- End fitting for the braces that steady a model helicopter's tail boom. The same piece must serve both ends and both sides.
- Brace: carbon tube, 6 mm outside and 4 inside. It must not be drilled. Its end stops 14.4 mm from the screw's centre.
- Screw: M3, through a flat eye that lies against a plate. The screw's length leaves at most 6 mm for the eye's thickness.
- The tube doesn't run parallel to that plate: it leans 1.4 degrees from it. The plate ends 8 mm from the screw.
- Load: 178 N along the tube, push or pull. Beyond that the brace itself bows.
- Vibration, oil, sun.
- 1,200 a year.

The tube can't be drilled, so it is glued into a socket. The socket is 6.1 mm in bore and 16 mm deep, and the tube fills nearly all of it. Over 15.6 mm of glued length, 178 N gives 178/(π × 6 × 15.6) = 0.6 MPa, little for epoxy.

The eye is 5 mm thick and 7.6 wide round a 3.2 mm hole. That leaves 2.2 mm on each side, which the pull loads with 178/(2 × 2.2 × 5) = 8 MPa.

The socket leans 1.4 degrees from the eye. Without that lean, tightening the screws would bend the brace and start the bow that limits it. The eye's faces are alike, so turning the piece over serves the other side.

A slanted socket on a flat eye is awkward to mill and small enough to print by the batch, so it is sintered in PA12.

The part in build123d (millimetres):

```python
"""Brace end."""

import math
from build123d import *

Z = Vector(0, 0, 1)
ON_BASE = (Align.CENTER, Align.CENTER, Align.MIN)
LEAD_IN = 0.3
BOOM_Z = 211
THIN_PLATE = 1.5
LOWER_IN = 24.5
LOWER_OUT = LOWER_IN + THIN_PLATE
CLAMP_BOLT = 14.5
BRACE_FRONT = (109, 88)
BRACE_REAR_X = 717
BRACE_D = 6
BRACE_EYE = 5
BRACE_LUG = 10.5
BRACE_SOCKET = (10, 30)
BRACE_RUN = Vector(BRACE_REAR_X - BRACE_FRONT[0], BRACE_LUG - LOWER_OUT, BOOM_Z - CLAMP_BOLT - BRACE_FRONT[1])


def spot(at, z=Z, x=None):
    """A place whose z and x axes point the given ways."""
    return Location(Plane(Vector(at), x_dir=x, z_dir=z))


def boss(d, at, way, length, mode=Mode.ADD):
    with Locations(spot(at, way)):
        Cylinder(d / 2, length, align=ON_BASE, mode=mode)


def hole(d, at, way, depth):
    boss(d, at, way, depth, Mode.SUBTRACT)


def seat(d, at, way, depth):
    """A bore with a lead-in."""
    hole(d, at, way, depth)
    with Locations(spot(at, way)):
        Cone(d / 2 + LEAD_IN, d / 2, LEAD_IN, align=ON_BASE, mode=Mode.SUBTRACT)


BRACE_SPLAY = math.asin(-BRACE_RUN.Y / BRACE_RUN.length)

way = Vector(math.cos(BRACE_SPLAY), 0, math.sin(BRACE_SPLAY))
start, end = BRACE_SOCKET
with BuildPart() as fitting:
    with BuildSketch():
        with Locations((start / 2 + 1, 0)):
            SlotCenterToCenter(start + 2, 7.6)
    extrude(amount=BRACE_EYE / 2, both=True)
    boss(BRACE_D + 3, way * start, way, end - start)
    seat(BRACE_D + 0.1, way * end, -way, end - start - 4)
    hole(3.2, Z * BRACE_EYE / 2, -Z, BRACE_EYE)

result = fitting.part
```
